This is the central layer of a small servo's case, between two plastic covers. It surrounds the motor and must carry off its heat. Positions are from the output axis, x along the case; depths are from the front face.

- Covers: 40 × 20.5 mm outline, corners R1.5, x from -9.7 to 30.3; their seams are 16.6 mm apart.
- Front: a gear deck, 38.3 × 18.8 mm, corners R1.6, sinks in to a depth of 3.5 mm. It alone places the motor.
- Rear: a cover lip of the same outline enters 1 mm.
- Motor: Ø17, at x = 19.67, from depth 3.5 out through the rear.
- Potentiometer and its screws: within x ±7.5 and y ±8.75.
- A pin at x = 11.1 ends at depth 3.5 and must not work backwards.
- Four Ø2 screws pass through on a 35.2 × 15 mm pattern, centred on the outline.
- 20,000 a year.

Heat decides for aluminium, and one constant section from end to end suits extrusion: 6063-T6, sawn to length, milled and anodised red.

The motor's seat is Ø17.2. Its 0.1 mm gap lets the deck place the motor while heat still crosses easily. An extruded bore isn't that exact, so the seat is extruded undersize and milled in one set-up with the deck's recess. That recess is 3.5 mm deep and leaves a 0.8 mm rim; the rear one is 1.1 mm deep for the 1 mm lip.

A 1.2 mm web separates the motor from the potentiometer's room. It reaches under part of the pin at x = 11.1 and stops it from backing out. Round the potentiometer's room the outer walls are 1.3 mm. The screw channels are Ø2.3 and open sideways into the larger hollows, so the die needs no thin separate cores for them.

The part in OpenSCAD (millimetres):

```openscad
// Middle case.

$fn = 96;
eps = 0.01;

BODY_L = 40;
BODY_W = 20.5;
BODY_R = 1.5;
AXIS_FROM_END = 9.7;
BODY_X = BODY_L / 2 - AXIS_FROM_END;
MIDDLE_H = 16.6;
REAR_SEAM = -MIDDLE_H;
CASE_SCREW_PITCH = [35.2, 15];
CASE_SCREWS = [for (i = [-1, 1], j = [-1, 1])
    [BODY_X + i * CASE_SCREW_PITCH[0] / 2, j * CASE_SCREW_PITCH[1] / 2]];
MIDDLE_WALL = 1.3;
MOTOR_SEAT_D = 17.2;
MOTOR_SEAT_WALL = 1.2;
CHANNEL_D = 2.3;
CHANNEL_MOUTH = 1.8;
CHANNEL_LUG_D = 4.6;
END_VOID_W = 10.6;
RIM = 0.8;
RIM_R = 1.6;
REAR_LIP_H = 1;
PLAY = 0.05;

// Gears: [module, teeth, shift]
MOTOR_PINION = [0.3, 9, 0.45];
WHEEL_1 = [0.3, 49, -0.9];
PINION_3 = [0.5, 11, 0.5];
OUTPUT_WHEEL = [0.5, 33, -0.3];

// A mesh opens by the sum of its profile shifts.
function centres(pinion, wheel) =
    pinion[0] * ((pinion[1] + wheel[1]) / 2 + pinion[2] + wheel[2]);

MIDDLE_PIN_X = centres(PINION_3, OUTPUT_WHEEL);
MOTOR_X = MIDDLE_PIN_X + centres(MOTOR_PINION, WHEEL_1);
DECK_Z = -1.3;  // the deck's floor lies sunk in the middle case
DECK_T = 2.2;
DECK_BACK = DECK_Z - DECK_T;

// The signs that lead from the middle of the case to the corner of that screw.
function outward(p) = [p[0] > BODY_X ? 1 : -1, p[1] > 0 ? 1 : -1];

module rounded_rectangle(l, w, r) {
    offset(r = r)
        square([l - 2 * r, w - 2 * r], center = true);
}

module case_outline(inset = 0, radius = BODY_R) {
    translate([BODY_X, 0])
        rounded_rectangle(BODY_L - 2 * inset, BODY_W - 2 * inset, radius);
}

// The room for potentiometer and board parts, rounded where it runs out beside the motor's seat.
module room() {
    difference() {
        offset(r = 0.8) offset(delta = -0.8)
            difference() {
                case_outline(MIDDLE_WALL, 0.5);
                translate([MOTOR_X, 0]) {
                    circle(d = MOTOR_SEAT_D + 2 * MOTOR_SEAT_WALL);
                    translate([0, -BODY_W / 2])
                        square([BODY_L, BODY_W]);
                }
            }
        for (p = CASE_SCREWS)
            translate(p)
                circle(d = CHANNEL_LUG_D);
    }
}

// The extruded section: a room for potentiometer and board parts, the motor's seat, four screw channels.
module middle_section() {
    end = BODY_X + BODY_L / 2 - MIDDLE_WALL;
    difference() {
        case_outline();
        room();
        translate([MOTOR_X, 0])
            circle(d = MOTOR_SEAT_D);
        translate([(MOTOR_X + end) / 2, 0])
            rounded_rectangle(end - MOTOR_X, END_VOID_W, 0.5);
        for (p = CASE_SCREWS) {
            o = outward(p);
            translate(p) {
                circle(d = CHANNEL_D);
                rotate(-o[1] * (o[0] < 0 ? 45 : 100))
                    translate([0, -CHANNEL_MOUTH / 2])
                        square([CHANNEL_LUG_D, CHANNEL_MOUTH]);
            }
        }
    }
}

difference() {
    translate([0, 0, REAR_SEAM])
        linear_extrude(MIDDLE_H)
            middle_section();

    // takes the gear deck
    translate([0, 0, DECK_BACK])
        linear_extrude(-DECK_BACK + eps)
            case_outline(RIM, RIM_R);

    // takes the rear cover's lip
    translate([0, 0, REAR_SEAM - eps])
        linear_extrude(REAR_LIP_H + 2 * PLAY + eps)
            case_outline(RIM, RIM_R);
}
```
